A two-way roller clutch lets a motor turn a finger's tendon drum, but locks when the tendon pulls. This part brings the motor's torque in. Lengths are from the inner face of its inner bearing, positive into the clutch.

- Two bearings of 6 mm bore, from -6.3 to 0 mm; their inner rings are bonded to the shaft with retaining compound.
- Gear hub: 5 mm bore, from -13.5 to -6.5 mm, with a set screw.
- Clutch ring: 15 mm bore, fixed.
- Cam: starts at 1.7 mm, with two opposite lugs 3.1 mm wide, out to 7.2 mm radius.
- Four 3 mm rollers, 1.7 to 6.7 mm, at 6 mm radius and 56° to either side of the lugs; springs push them toward the lugs into their wedges.
- Either way, it must first free the rollers and then turn the cam. Total play about 6°.
- Torque 0.45 N m; oil bath; 6 a year.

The order of contact does the work: rollers first, cam second. Four teeth stand in the gaps between lugs and rollers. Each is 0.7° from its roller and 3° from its lug, so the motor unlocks the clutch before it drives. Two times 3° is the 6° of play.

The teeth's faces slant by 40°, so they lift the rollers off the ring as well as push them along.

The teeth are 5 mm high, on a 1.2 mm disc. At 14.8 mm it clears the ring's bore by 0.1 mm a side, and 0.3 mm remain to the cam. A thin collar of 6.8 mm touches only the bearing's inner ring.

The shaft is 6 mm in the bearings and 5 mm in the gear hub, and this step stops the hub. A flat 0.4 mm deep takes the set screw. The part is turned from 316, and the teeth are milled. It stays soft, because it only pushes the rollers and never wedges them.

The part in build123d (millimetres):

```python
"""Clutch input shaft. Its four teeth push the rollers out of their wedges, with slanted faces that lift them off the ring, and then drive the cam by its lugs.
Z runs into the clutch; the inner face of the inner bearing is at Z = 2.5."""

from build123d import *

LEAD_IN = 0.3
BONDED = 0.02
GEAR_W = 4
GEAR_Z = -11
CLUTCH_HUB_L = 3
FLAT_DEPTH = 0.4
CLUTCH_BORE = 15
CLUTCH_SHAFT_D = 5
COVER_FLANGE = 1
COVER_SPIGOT = 1.5
CAPSTAN_BEARING = (6, 10, 3)
INPUT_BEARING = CAPSTAN_BEARING
INPUT_COLLAR_D = 6.8
CLUTCH_IN = COVER_FLANGE + COVER_SPIGOT
ROLLER_D = 3
ROLLER_ANGLE = 56
ROLLER_R = (CLUTCH_BORE - ROLLER_D) / 2
DISC_R = 7.4
DISC_Z = 3.9
COLLAR_T = 0.2
TOOTH_Z, TOOTH_SLANT, ROLLER_PLAY, LUG_PLAY = 8.9, 40, 0.7, 3  # a tooth turns so many degrees to its roller, and so many to the cam's lug
CAM_LUG_W = 3.1
UP = (0, 0, 1)


def slab(x0, x1, y0, y1, z0, z1, mode=Mode.ADD):
    with Locations((x0, y0, z0)):
        Box(x1 - x0, y1 - y0, z1 - z0, align=Align.MIN, mode=mode)


def barrel(d, z0, z1, mode=Mode.ADD):
    with Locations((0, 0, z0)):
        Cylinder(d / 2, z1 - z0, align=(Align.CENTER, Align.CENTER, Align.MIN), mode=mode)


def strip(x0, x1, y0, y1, mode=Mode.ADD):
    with Locations((x0, y0)):
        Rectangle(x1 - x0, y1 - y0, align=Align.MIN, mode=mode)


def outline(points, plane=Plane.XY, radius=0):
    """A sketch through the points, with its corners rounded."""
    area = sum(a[0] * b[1] - b[0] * a[1] for a, b in zip(points, points[1:] + points[:1]))
    with BuildSketch(plane) as sketch:
        Polygon(*(points if area > 0 else points[::-1]), align=None)
        if radius:
            fillet(sketch.vertices(), radius)
    return sketch.sketch


def spin(outside, inside=None, mode=Mode.ADD):
    """Revolves (radius, z) profiles about Z; both run the same way."""
    inside = inside or [(0, outside[0][1]), (0, outside[-1][1])]
    revolve(outline(outside + inside[::-1], Plane.XZ), Axis.Z, mode=mode)


def chamfered(d, z0, z1, first=LEAD_IN, last=LEAD_IN):
    """The profile of a round length from z0 to z1. Negative chamfers open a bore."""
    r, way = d / 2, 1 if z1 > z0 else -1
    start = [(r - first, z0), (r, z0 + way * abs(first))] if first else [(r, z0)]
    return start + ([(r, z1 - way * abs(last)), (r - last, z1)] if last else [(r, z1)])


INPUT_SHOULDER_Z = GEAR_Z + GEAR_W + CLUTCH_HUB_L
INPUT_PROFILE = (chamfered(CLUTCH_SHAFT_D - BONDED, GEAR_Z, INPUT_SHOULDER_Z, LEAD_IN, 0) + chamfered(INPUT_BEARING[0] - BONDED, INPUT_SHOULDER_Z, CLUTCH_IN, 0.15, 0)
                 + chamfered(INPUT_COLLAR_D, CLUTCH_IN, CLUTCH_IN + COLLAR_T, 0, 0) + chamfered(2 * DISC_R, CLUTCH_IN + COLLAR_T, TOOTH_Z, 0, 0))

with BuildSketch() as tooth:
    Circle(DISC_R)
    with Locations(Rot(0, 0, LUG_PLAY)):
        strip(0, CLUTCH_BORE, CAM_LUG_W / 2, CLUTCH_BORE, Mode.INTERSECT)
    with Locations(Rot(0, 0, ROLLER_ANGLE - ROLLER_PLAY) * Pos(ROLLER_R, 0) * Rot(0, 0, TOOTH_SLANT - 90)):
        strip(ROLLER_D / 2, CLUTCH_BORE, -CLUTCH_BORE, CLUTCH_BORE, Mode.INTERSECT)
    mirror(about=Plane.XZ)
    mirror(about=Plane.YZ)
with BuildPart() as shaft:
    spin(INPUT_PROFILE)
    barrel(CLUTCH_BORE, DISC_Z, TOOTH_Z, Mode.SUBTRACT)
    with BuildSketch(Plane.XY.offset(DISC_Z)):
        add(tooth.sketch)
    extrude(amount=TOOTH_Z - DISC_Z, dir=UP)
    slab(CLUTCH_SHAFT_D / 2 - FLAT_DEPTH, 3, -3, 3, GEAR_Z, INPUT_SHOULDER_Z, Mode.SUBTRACT)

result = shaft.part
```
